Design the open vessel that holds powders and small copper-alloy melts in a laboratory muffle furnace; 3,000 are needed a year. It stands on a flat shelf or balance pan, taken as datum, in a space 75 mm across and 50 mm high, and a loose flat lid of 75 mm diameter lies on top. It must hold 80 ml or more, carry up to 7.2 N of melt, weigh at most 85 g and, empty, tilt 25° before falling. Tongs squeeze it across the rim with up to 100 N or cradle it from below, and it comes out into room air at 1,150 °C after holds of hours at 950 °C. Aluminium, iron and alkalis may make up no more than 0.5% of it, dilute hydrochloric and nitric acid must not attack it, and both powder and frozen metal must come out cleanly.

Heat shock and purity point to opaque fused quartz: it expands only 0.55 millionths per kelvin and is 99.8% silica. I form it from tube on a glass lathe, anneal it, then grind the base and rim flat.

The bowl is 67 mm across and 45 mm high and holds 91 ml. Its wall leans 2° at the rim and more further down, so a frozen cake can drop out and tongs wedge under the belly. A 3.8 mm wall sees about 14 MPa under the 100 N squeeze, taking the upper 30 mm as a ring, against a strength of 20 MPa; 3 mm would see about 23 MPa. The mass is 72 g.

A 6 mm heel radius leaves a 32 mm flat base, and the empty bowl rights itself from tilts up to about 45°. Inside, a 5 mm blend keeps powder out of the corner. Both rim edges are rounded to 0.5 mm against chipping, which leaves a 2.8 mm flat ring for the lid.

The part in build123d (millimetres):

```python
"""Crucible."""

from math import cos, radians, sin, sqrt
from build123d import *

RIM_D = 67
HEIGHT = 45
WALL = 3.8
EDGE_R = 0.5  # both edges of the rim, against chipping
DRAFT = 2  # lean of the wall from upright at the rim
SIDE_R = 190  # long arc of the upper wall
BELLY_LEAN = 8  # lean of the wall where the side runs into the belly
BELLY_R = 42
HEEL_R = 6  # leaves a flat base 32 across
FLOOR = WALL  # flat inside and underneath
FLOOR_R = 5  # blend that leaves powder no corner to lodge in


def outward(lean):
    """The wall's normal, as (r, z), where it leans by that angle."""
    return Vector(cos(radians(lean)), -sin(radians(lean)))


SIDE_CENTRE = Vector(RIM_D / 2, HEIGHT) - outward(DRAFT) * SIDE_R
BELLY_CENTRE = SIDE_CENTRE + outward(BELLY_LEAN) * (SIDE_R - BELLY_R)


def on_arc(centre, radius, z):
    """The point (r, z) of an arc of the wall at that height."""
    return Vector(centre.X + sqrt(radius**2 - (z - centre.Y) ** 2), z)


def bowl_section(inset, bottom, top, corner_r):
    """Half section of a solid bowl whose side lies inset from the outer wall."""
    side_r, belly_r = SIDE_R - inset, BELLY_R - inset
    heel = on_arc(BELLY_CENTRE, belly_r, bottom)
    waist = BELLY_CENTRE + outward(BELLY_LEAN) * belly_r
    lip = on_arc(SIDE_CENTRE, side_r, top)
    with BuildSketch(Plane.XZ) as section:
        with BuildLine():
            Polyline(lip, (0, top), (0, bottom), heel)
            RadiusArc(waist, heel, belly_r)
            RadiusArc(lip, waist, side_r)
        make_face()
        fillet(section.vertices().sort_by_distance(heel)[0], corner_r)
    return section.sketch


with BuildPart() as crucible:
    revolve(bowl_section(0, 0, HEIGHT, HEEL_R), Axis.Z)
    revolve(bowl_section(WALL, FLOOR, HEIGHT, FLOOR_R), Axis.Z, mode=Mode.SUBTRACT)
    rim = crucible.faces().sort_by(Axis.Z)[-1]
    fillet(rim.edges(), EDGE_R)

result = crucible.part
```
